Design the connector between a toilet's trip lever and the ball chain that lifts its flapper.

Interfaces: the lever has a hole of 3 to 4 mm. The chain has 3.2 mm beads on 0.6 mm wire links, with 1.2 mm between beads when taut.

1. Attach to any link of the chain and move to another by hand, since this sets the chain's length.
2. Hook into the lever without tools.
3. Carry a 20 N tug without taking a permanent bend, and never let a bead through.
4. Stay springy and free of rust for five years in a damp, chlorinated tank.
5. Cost next to nothing at 300,000 a year.

One piece of wire can be both spring and hook. I bend it flat on a wire former from stainless spring steel 301, then tumble and passivate it.

The gap between beads caps the wire at 1.2 mm, and the tug sets the lower limit. The hook's centre line has a radius of 3.4 mm, so 20 N × 3.4 mm bends 1 mm wire to 690 MPa, against a yield of about 1,200 MPa. Wire of 0.8 mm would reach 1,350 MPa. I take 1 mm.

The eye is 2.4 mm inside, so a 3.2 mm bead can't pass. Its mouth is 0.3 mm wide and springs over the 0.6 mm link, led in by a flared tail. The mouth faces the hook, so a pull draws the link away from it. A 29 mm shank joins the eye to the hook, whose flared tip leads it into the lever's hole.

The part in CadQuery (millimetres):

```python
"""Clip."""

import math

import cadquery as cq

WIRE_D, EYE_R, FLARE_R, HOOK_R, SHANK, TIP = 1, 1.7, 2, 3.4, 29, 2.5
CLIP_BENDS = [(2, 75, FLARE_R, 1), (1, 230, EYE_R, -1), (SHANK, 198, HOOK_R, -1), (4.5, 40, FLARE_R, 1)]


def polar(radius, angle):
    return cq.Vector(radius * math.cos(math.radians(angle)), radius * math.sin(math.radians(angle)), 0)


def clip_wire():
    """The clip's centre line. The eye's centre is the origin, and the shank runs along +x."""
    at, way = cq.Vector(0, 0, 0), -sum(angle * side for _, angle, _, side in CLIP_BENDS[:2])
    centres = []
    line = cq.Workplane("XY")
    for straight, angle, radius, side in CLIP_BENDS:
        at = at + polar(straight, way)
        line = line.lineTo(at.x, at.y)
        centre = at + polar(radius, way + 90 * side)
        middle = centre + polar(radius, way + (angle / 2 - 90) * side)
        way += angle * side
        at = centre + polar(radius, way - 90 * side)
        line = line.threePointArc((middle.x, middle.y), (at.x, at.y))
        centres.append(centre)
    at = at + polar(TIP, way)
    return line.lineTo(at.x, at.y).wire().val().translate(centres[1] * -1)


wire = clip_wire()
clip = (
    cq.Workplane(cq.Plane(origin=wire.startPoint(), normal=wire.tangentAt(0)))
    .circle(WIRE_D / 2)
    .sweep(cq.Workplane(obj=wire))
)

result = clip
```
